One rectangular tube slides inside another in the crane's boom, and needs guides above and below: two at the outer tube's mouth, two on the inner tube's tail. One part for all four places, please, so 48 a year.

The outer tube is 90 wide and 170 high inside, with corners of radius 5. The inner tube is 80 × 140 outside, with corners of radius 10. Sizes vary a little from length to length.

Interfaces, from the guide's centre:
- At the mouth, the outer wall has two holes for countersunk M5 screws, 28 to either side across the boom. Between them an M30 screw plug projects 7 inward. A grease hole is 40 along.
- At the tail, the inner tube has two M5 threads, 28 to either side along the boom.

The highest load is about 35 kN on one guide. Speed is under 0.1 m/s. Water and silt get in.

Slow sliding in water suits acetal: it hardly swells and runs on painted steel with little grease. Milling from plate lets each set be cut to its measured tubes.

The pad is a channel that saddles the inner tube. It is 100 long, and the inner tube's corners leave a flat 60 wide, so 35 kN over 60 × 100 is about 6 MPa, still modest for acetal. The base is 14.8 thick in a gap of 15. Its flanks, 4.6 thick and 20 deep, fill the side gap and guide sideways. Chamfers of 5 clear the outer tube's corners.

Both fixings are in every pad:
- At a mouth, two M5 threads hold it up, and a 30.1 pocket, 7.5 deep, fits over the screw plug. The plug takes the drag, not the small threads.
- On a tail, two 11 mm counterbores, 8.8 deep, sink the screw heads below the sliding back. The 8.5 holes under them have room for steel sleeves, so the screws do not squeeze the plastic. An M5 socket head is itself only 8.5 wide, so a 10 mm washer under each head holds the pad.

A 4 mm hole passes the grease.

The model, in CadQuery:

```python
"""Narrow pad."""

import cadquery as cq

tube_wall = 5
inner_size = (80, 140)
pad_l = 100
pad_base = 14.8
pad_h = 35
pad_play = 0.2
pad_screws = 56
pad_key = (30, 12)
grease_way = 4
grease_x = 40


def both_sides(points):
    """A symmetric outline from its right half."""
    return [*points, *((-x, y) for x, y in reversed(points))]


def pad_widths(w):
    """Outside and channel of the pad that rides on a tube of this width."""
    return w + 2 * tube_wall - 2 * pad_play, w + 2 * pad_play


pad_chamfer, pad_sink, pad_sleeve, pad_pocket = tube_wall, (11, 8.8), 8.5, (pad_key[0] + 0.1, pad_key[1] - tube_wall + 0.5)


def slide_pad(w):
    """Its back lies on z = 0; at a mouth it is held by its pocket and threads, on a tail by its counterbores."""
    outside, channel = (v / 2 for v in pad_widths(w))
    return (
        cq.Workplane("YZ")
        .polyline(both_sides([(outside - pad_chamfer, 0), (outside, -pad_chamfer), (outside, -pad_h), (channel, -pad_h), (channel, -pad_base)]))
        .close()
        .extrude(pad_l / 2, both=True)
        .copyWorkplane(cq.Workplane("XY"))
        .pushPoints([(0, way * pad_screws / 2) for way in (-1, 1)])
        .hole(5)
        .pushPoints([(0, 0)])
        .hole(*pad_pocket)
        .pushPoints([(grease_x, 0)])
        .hole(grease_way)
        .pushPoints([(way * pad_screws / 2, 0) for way in (-1, 1)])
        .cboreHole(pad_sleeve, *pad_sink)
    )


result = slide_pad(inner_size[0])
```
